Each side of a work platform has a guardrail with one post at mid-length. Yearly need: 120 posts, all alike.

Heights are from the top of the deck's frame.
- The post stands against a flat bracket, to which two M8 bolts hold it at heights 35 and 125, pointing across the platform. The bracket's holes are 11 mm, to take up welding errors.
- A top rail, 30 mm square, lies on it with its top at 1104. Knee rails, also 30 mm square, meet it from both sides at 600.
- A control console hangs on the outside of one of the two posts, on M8 screws at 997 and 1029.
- The bolts must be tightened fully without denting the post.
- A worker pulls sideways on the top rail with 110 N. Reckon that this post takes it alone.
- Mass matters, because it rides at the top of a lift. Damp air.

Matching the rails' 30 mm makes the joints flush, so I take 30 × 30 × 2 mm tube in S355. The post is sawn square at 1074 mm, and the top rail lies on its end and closes it.

The pull acts at 1089 and the upper bracket bolt is at 125, which gives 110 × 0.964 = 106 N m. The bolt's hole cuts the two walls that are stressed most. Counting nothing for what is welded into it, the stress is about 103 MPa, under a third of yield.

Four 16 mm holes go right through, at 35, 125, 997 and 1029. They are wider than M8 needs because a short sleeve, 16 mm outside and 9 mm inside, is welded into each. The bolt clamps the sleeve and spares the 2 mm walls. A sleeve 12 mm outside would be too thin. With its 9 mm bore it has 49 mm² of section, and a fully tightened M8 bolt of class 8.8 pulls about 17 kN. That is 340 MPa, where the sleeve's S235 yields at 235, and only a 0.5 mm rim of it would bear round the bracket's 11 mm hole, so the post could still be dented. At 16 mm the bolt puts 124 MPa on the sleeve and 160 MPa on its rim at the bracket. I ask the sleeve's designer for this size. The guardrail's end posts take the same sleeve, so their designer is asked for 16 mm holes too. Both posts get the console's holes, so there is one drilling jig and no left or right post.

The part in FreeCAD (millimetres):

```python
"""Middle post."""

import FreeCAD as App
import Part
from FreeCAD import Vector

GUARD_TUBE = (30, 30, 2, 3)
CLEAR = {3: 3.4, 4: 4.5, 5: 5.5, 6: 6.6, 8: 9, 10: 11, 12: 13, 14: 15}  # clearance holes for screws
DECK_T = 4
GUARD_H = 1100 + DECK_T
POST_BOLT_ZS = (35, 125)
SPACER = (16, CLEAR[8], GUARD_TUBE[1])  # outside, bore, length; wide enough to bear round the bracket's 11 mm hole
CONSOLE_Z = 975
CONSOLE_BOLTS = (22, 54)
Y = Vector(0, 1, 0)


def rounded_bar(width, height, radius, start, end):
    bar = Part.makeBox(width, height, end - start, Vector(-width / 2, -height / 2, start))
    return bar.makeFillet(radius, [e for e in bar.Edges if e.BoundBox.ZLength > 1])


def box_tube(section, start, end):
    """Along z."""
    width, height, wall, radius = section
    outside = rounded_bar(width, height, radius, start, end)
    inside = rounded_bar(width - 2 * wall, height - 2 * wall, radius - wall, start, end)
    return outside.cut(inside)


POST_BOLTS = [*POST_BOLT_ZS, *[CONSOLE_Z + z for z in CONSOLE_BOLTS]]

tube = box_tube(GUARD_TUBE, 0, GUARD_H - GUARD_TUBE[0])
holes = [Part.makeCylinder(SPACER[0] / 2, GUARD_TUBE[1], Vector(0, -GUARD_TUBE[1] / 2, z), Y) for z in POST_BOLTS]

result = tube.cut(holes)
Part.show(result)
```
